- Floor of a six-legged walking robot's body. It carries the lower bearing of each leg's vertical hip axis. Two needed a year; dry lab.
- Datum: body centre, x right, y forward.
- Hip bearings, 10 mm outside, flanged: (±72, 115), (±72, 0), (±72, -115).
- Drive pinion bearings, 9 mm outside, flanged: (±45.95, 93.15), (±38, 0), (±38, -115). Each meshes with a sector on its hip.
- Posts with 4.56 spigots, 1.8 long: (±70, 68), (±57, 51), (±70, -53), (±70, -71), (±23.45, 93.15), (±15.5, 0), (±15.5, -115).
- A 7 mm screw head travels 15 mm from each hip axis, opposite the leg. It must be stopped 2° past these ranges, forward from sideways: front -10 to 115, middle -45 to 60, rear -85 to 25.
- Each pinion's motor has four screws above, turned from below: 5.5 and 15.5 mm inboard of the pinion, ±6 in y.
- Loads: up to 130 N sideways at a hip, 89 N at a stop.
- Keep clear ahead of y = 125 within 35 mm of the centreline.

The plate's main job is to hold six hips and six pinions at true gear centres, 34 mm apart. It is laser-cut from 2 mm 6061-T6, and all bearing and post seats are then reamed in one set-up. At two a year a flat sheet needs no tooling.

Lobes of 22 mm radius surround the hips, which makes the plate 274 x 188 mm. Between the front lobes the edge drops back to y = 114, clear of the reserved space.

The stops are arc slots cut in the plate itself, 7.6 mm wide for the 7 mm head. Their ends are placed so that the head lands 2° past each range. That saves twelve separate stops.

Holes of 4.5 mm let a driver reach the motor screws. Large openings with 8 mm corners take out weight and leave a 23 mm strip across the middle for the two pinions and posts there. The bearing seats have a 0.3 mm lead-in on the upper face, where the bearings enter.

The part in build123d (millimetres):

```python
"""Lower plate."""

import math
from collections import namedtuple
from build123d import *

SHEET = 2
LEAD_IN = 0.3
SLIP = 0.02
CLEAR = {2: 2.2, 2.5: 2.7, 3: 3.4, 4: 4.5}
DOWEL_D = 2.5
DOWEL_TIGHT, DOWEL_FREE = DOWEL_D - 0.01, DOWEL_D + SLIP  # reamed
HIP_X, HIP_PITCH, LOBE_R = 72, 115, 22
SIDE_X, NOTCH_Y, WAIST_R = 79, 114, 14
LOWER_Z, BODY_GAP = 63, 43  # the lower plate's top face; the room between the plates
UPPER_Z = LOWER_Z + BODY_GAP
HIP_Z = LOWER_Z + BODY_GAP / 2
SPIGOT_HOLE = 4.6
BODY_POSTS = [(side * x, y) for x, y in ((70, 68), (57, 51), (70, -53), (70, -71)) for side in (-1, 1)]
DECK_POST_INSET = 22.5
LEAD_HOLES = {"front": (61, 75.5), "middle": (57, -31), "rear": (60.5, -84)}
GROMMET_HOLE = 12
OPENING_R = 8
LOWER_OPENINGS = [(47, 102, 70), (-57, 104, 92), (-56, 122, 68), (97, 34, 18)]
CLIP_Y = -131
CLIP_ARM = 12
SERVO_BOSS_D = 8
SERVO_SCREWS = [(x, y) for x in (-15.5, -5.5) for y in (-6, 6)]
DRIVER_HOLE = 4.5
POT_BORE = 8
POT_PIN_R = 11.25
Teeth = namedtuple("Teeth", "number module angle backlash", defaults=(0.5, 20, 0.03))
SERVO_TEETH, DISC_TEETH = (Teeth(number, 0.7, 25, 0.05) for number in (13, 34))  # coarse and stout: the acetal bears 29 MPa at the root with the motor stalled
INPUT_TEETH, WHEEL_TEETH = Teeth(20), Teeth(46)  # the input shaft drives the middle gear or the knee gear
MIDDLE_TEETH, LIFT_TEETH = Teeth(18), Teeth(48)
SWING_TEETH, SECTOR_TEETH = Teeth(17), Teeth(119)


def centres(pinion, wheel):
    return pinion.module * (pinion.number + wheel.number) / 2


DISC_CENTRES, WHEEL_CENTRES = centres(SERVO_TEETH, DISC_TEETH), centres(INPUT_TEETH, WHEEL_TEETH)
LIFT_CENTRES, SWING_CENTRES = centres(MIDDLE_TEETH, LIFT_TEETH), centres(SWING_TEETH, SECTOR_TEETH)
FRONT_SERVO_ANGLE = 40  # the front swing servos stand back from the notch
Bearing = namedtuple("Bearing", "name bore d flange_d flange_t inner_d outer_bore")
AXLE_BEARING, SHAFT_BEARING = Bearing("Bearing", 6, 10, 11.2, 0.5, 7.2, 8.6), Bearing("Shaft bearing", 4, 9, 10.3, 0.6, 5.4, 7.5)  # MF106, F684
AXLE_D = AXLE_BEARING.bore
SHOULDER_D = 7
AXLE_SEAT, SHAFT_SEAT = AXLE_BEARING.d - 0.01, SHAFT_BEARING.d - 0.01  # N7
HIP_L = 66
THIGH_L = 66
MIDDLE_X = HIP_L - LIFT_CENTRES
HIP_DISC_X = MIDDLE_X - WHEEL_CENTRES
HIP_SERVO_X = HIP_DISC_X - DISC_CENTRES
THIGH_DISC_X = THIGH_L - WHEEL_CENTRES
THIGH_SERVO_X = THIGH_DISC_X - DISC_CENTRES
SPACER_X = 38.5
SPACER_Y = 10.5
HIP_SPACERS = [(SPACER_X, y) for y in (-SPACER_Y, SPACER_Y)]
BRIDGES = [(53.5, y) for y in (-12.5, 12.5)]
BRIDGE_HOLE_X = 2  # a screw ahead of the bridge's middle and a dowel behind it
BRIDGE_SCREWS, BRIDGE_DOWELS = ([(x + way * BRIDGE_HOLE_X, y) for x, y in BRIDGES] for way in (1, -1))
THIGH_SCREWS = [*BRIDGE_SCREWS, (0, 0)]
YOKE_SCREWS, YOKE_DOWELS = ([(x, y) for y in (-12, 12)] for x in (0, -7.5))
SECTOR_SCREWS = [(-4, y) for y in (-8, 8)]
SHANK_PLATE_L = 55
HUB_SCREW_R = 6
BLOCK_L = 17
BLOCK_SCREWS = [(SHANK_PLATE_L - BLOCK_L / 2 + 5 * k, 3.5 * k) for k in (-1, 0, 1)]
SWING_RANGE = {"front": (-10, 115), "middle": (-45, 60), "rear": (-85, 25)}
ROW_Y = {"front": HIP_PITCH, "middle": 0, "rear": -HIP_PITCH}
OVERRUN = 2
SWING_STOP_R = 15
STOP_HEAD_D = 7
STOP_SLOT_PLAY = 0.6
LIFT_STOP_SCREW = (41.5, 0)
KNEE_STOP_X = 25
KNEE_STOP_HOLE = 3
BOARD_Y = 47
FRAME_POSTS = [(x, y) for x in (-35, 35) for y in (-25, 25)]
FAN_P = 40
FAN_SCREWS = [(x, y) for x in (-FAN_P / 2, FAN_P / 2) for y in (-FAN_P / 2, FAN_P / 2)]
BOX_Y = -71
BOX_SCREWS = [(x, y) for x in (-42, 42) for y in (-26, 26)]
FOOT_SCREWS = [(-12, -27.5), (12, -27.5)]
BODY_TIE_GAP = 17
BODY_TIE_BEARING = {"front": 45, "middle": 180, "rear": 180}
BAND_T = 0.8
BAND_SPAN = 3.2
BAND_HOLE = 2.2


def sin(degrees):
    return math.sin(math.radians(degrees))


def cos(degrees):
    return math.cos(math.radians(degrees))


def polar(radius, angle):
    return radius * cos(angle), radius * sin(angle)


def inboard(row, side):
    """The direction from a hip to its swing pinion."""
    return 90 + side * (90 + FRONT_SERVO_ANGLE * (row == "front"))


def hip_seat(row, side, angle=0):
    return Pos(side * HIP_X, ROW_Y[row], HIP_Z) * Rot(0, 0, angle)


def body_tie(row, side):
    """Under the upper plate, with its leads along y."""
    (x, y), bearing = LEAD_HOLES[row], 90 - side * (90 - BODY_TIE_BEARING[row])
    return Pos(side * x, y, UPPER_Z) * Rot(0, 0, bearing + 90) * Pos(0, -BODY_TIE_GAP)


def point(place, *xyz):
    return list((place * Pos(*xyz)).position)


HUB_SCREWS = [polar(HUB_SCREW_R, 60 + 120 * k) for k in range(3)]
HIPS = {(row, side): (side * HIP_X, y) for row, y in ROW_Y.items() for side in (-1, 1)}
SWING_SERVOS, POT_PINS = ({hip: point(hip_seat(*hip, inboard(*hip)), r, 0, 0)[:2] for hip in HIPS} for r in (SWING_CENTRES, POT_PIN_R))
DECK_POSTS = {(row, side): (x - side * DECK_POST_INSET, y) for (row, side), (x, y) in SWING_SERVOS.items()}
SWING_SCREWS = [(x + side * dx, y + dy) for (row, side), (x, y) in SWING_SERVOS.items() for dx, dy in SERVO_SCREWS]
GROMMETS = [(side * x, y) for x, y in LEAD_HOLES.values() for side in (-1, 1)]
TIE_HOLES = [point(body_tie(*hip), way * (BAND_SPAN + BAND_T) / 2, 0, 0)[:2] for hip in HIPS for way in (-1, 1)]


def holes(places, d, dx=0, dy=0):
    return [(x + dx, y + dy, d) for x, y in places]


def circles(hole_list):
    with BuildSketch() as rounds:
        for x, y, d in hole_list:
            with Locations((x, y)):
                Circle(d / 2)
    return rounds.sketch


def arc_slot(radius, start, end, width):
    with BuildSketch() as slot:
        with BuildLine():
            arc = CenterArc((0, 0), radius, start, end - start)
        SlotArc(arc, width)
    return slot.sketch


def stop_slots():
    """Each ends where the screw's head under the sector meets it."""
    spare = OVERRUN - math.degrees(STOP_SLOT_PLAY / 2 / SWING_STOP_R)
    with BuildSketch() as slots:
        for (row, side), at in HIPS.items():
            low, high = SWING_RANGE[row]
            ends = sorted(270 - side * (90 - swing) for swing in (low - spare, high + spare))
            with Locations(at):
                add(arc_slot(SWING_STOP_R, *ends, STOP_HEAD_D + STOP_SLOT_PLAY))
    return slots.sketch


def openings(sizes):
    with BuildSketch() as cut_outs:
        for y, width, length in sizes:
            with Locations((0, y)):
                RectangleRounded(width, length, OPENING_R)
    return cut_outs.sketch


def body_outline():
    rear = -HIP_PITCH - LOBE_R
    with BuildSketch() as plate:
        with Locations((0, -HIP_PITCH)):
            Rectangle(2 * SIDE_X, HIP_PITCH + NOTCH_Y, align=(Align.CENTER, Align.MIN))
            SlotCenterToCenter(2 * HIP_X, 2 * LOBE_R)
        with Locations(*[at for (row, side), at in HIPS.items() if row != "rear"]):
            Circle(LOBE_R)
        fillet([v for v in plate.vertices() if v.Y > rear + 1 and (abs(abs(v.X) - SIDE_X) < 0.01 or abs(v.Y - NOTCH_Y) < 0.01)], WAIST_R)
    return plate.sketch


def deck_holes(row):
    x, post_x = SWING_SERVOS[row, 1][0], DECK_POSTS[row, 1][0]
    screws = [(side * (x + dx), dy) for dx, dy in SERVO_SCREWS for side in (-1, 1)]
    return holes(screws, CLEAR[2]), holes([(-x, 0), (x, 0)], SERVO_BOSS_D) + holes([(-post_x, 0), (post_x, 0)], SPIGOT_HOLE)


SEAT_MIN = 6
HIP_SEATS = [(HIP_DISC_X, 0, SHAFT_SEAT), (MIDDLE_X, 0, SHAFT_SEAT), (HIP_L, 0, AXLE_SEAT), *holes(YOKE_DOWELS, DOWEL_FREE)]
THIGH_SEATS = [(THIGH_DISC_X, 0, SHAFT_SEAT), (THIGH_L, 0, AXLE_SEAT), *holes(BRIDGE_DOWELS, DOWEL_FREE)]
BODY_SEATS = holes(HIPS.values(), AXLE_SEAT) + holes(BODY_POSTS, SPIGOT_HOLE)
HOLES = {
    "upper plate": (holes(FRAME_POSTS, CLEAR[3], dy=BOARD_Y) + holes(BOX_SCREWS, CLEAR[3], dy=BOX_Y) + [(-CLIP_ARM, CLIP_Y, CLEAR[4])]
                    + holes(GROMMETS, GROMMET_HOLE) + holes(TIE_HOLES, BAND_HOLE), BODY_SEATS + holes(POT_PINS.values(), DOWEL_TIGHT)),
    "lower plate": (holes(SWING_SCREWS, DRIVER_HOLE), BODY_SEATS + holes(SWING_SERVOS.values(), SHAFT_SEAT) + holes(DECK_POSTS.values(), SPIGOT_HOLE)),
    "front deck": deck_holes("front"),
    "deck": deck_holes("middle"),
    "hip gear plate": (holes([*YOKE_SCREWS, *HIP_SPACERS, LIFT_STOP_SCREW], CLEAR[2.5]) + holes(SERVO_SCREWS, CLEAR[2], HIP_SERVO_X),
                       HIP_SEATS + [(HIP_SERVO_X, 0, SERVO_BOSS_D)]),
    "hip window plate": (holes(YOKE_SCREWS + HIP_SPACERS, CLEAR[2.5]), HIP_SEATS + [(HIP_L + POT_PIN_R, 0, DOWEL_TIGHT)]),
    "thigh gear plate": (holes(BRIDGE_SCREWS, CLEAR[2.5]) + holes(SERVO_SCREWS, CLEAR[2], THIGH_SERVO_X),
                         THIGH_SEATS + [(THIGH_SERVO_X, 0, SERVO_BOSS_D), (0, 0, SHOULDER_D + SLIP)]),
    "thigh window plate": (holes(THIGH_SCREWS, CLEAR[2.5]), THIGH_SEATS + [(THIGH_L + POT_PIN_R, 0, DOWEL_TIGHT)]),
    "shank plate": (holes(HUB_SCREWS, CLEAR[2]) + holes(BLOCK_SCREWS, CLEAR[2.5]), [(0, 0, AXLE_D + SLIP), (KNEE_STOP_X, 0, KNEE_STOP_HOLE)]),
    "swing sector": (holes(SECTOR_SCREWS, CLEAR[2.5]), [(0, 0, POT_BORE + SLIP)]),
    "window frame": (holes(FRAME_POSTS, CLEAR[3]) + holes(FAN_SCREWS, CLEAR[4]), []),
    "camera foot": (holes(FOOT_SCREWS, CLEAR[3]), []),
}


def hole_pattern(name):
    return circles(sum(HOLES[name], []))


def seat_edges(plate, name, z):
    """The mouths of a plate's reamed seats on the face at z, where they take a lead-in."""
    rounds = plate.edges().filter_by(GeomType.CIRCLE)
    return [edge for x, y, d in HOLES[name][1] if d >= SEAT_MIN for edge in rounds if edge.is_closed and (edge.arc_center - Vector(x, y, z)).length < 0.01]


with BuildPart() as plate:
    with BuildSketch():
        add(body_outline())
        add(openings(LOWER_OPENINGS), mode=Mode.SUBTRACT)
        add(stop_slots(), mode=Mode.SUBTRACT)
        add(hole_pattern("lower plate"), mode=Mode.SUBTRACT)
    extrude(amount=SHEET)
    chamfer(seat_edges(plate, "lower plate", SHEET), LEAD_IN)

result = plate.part
```
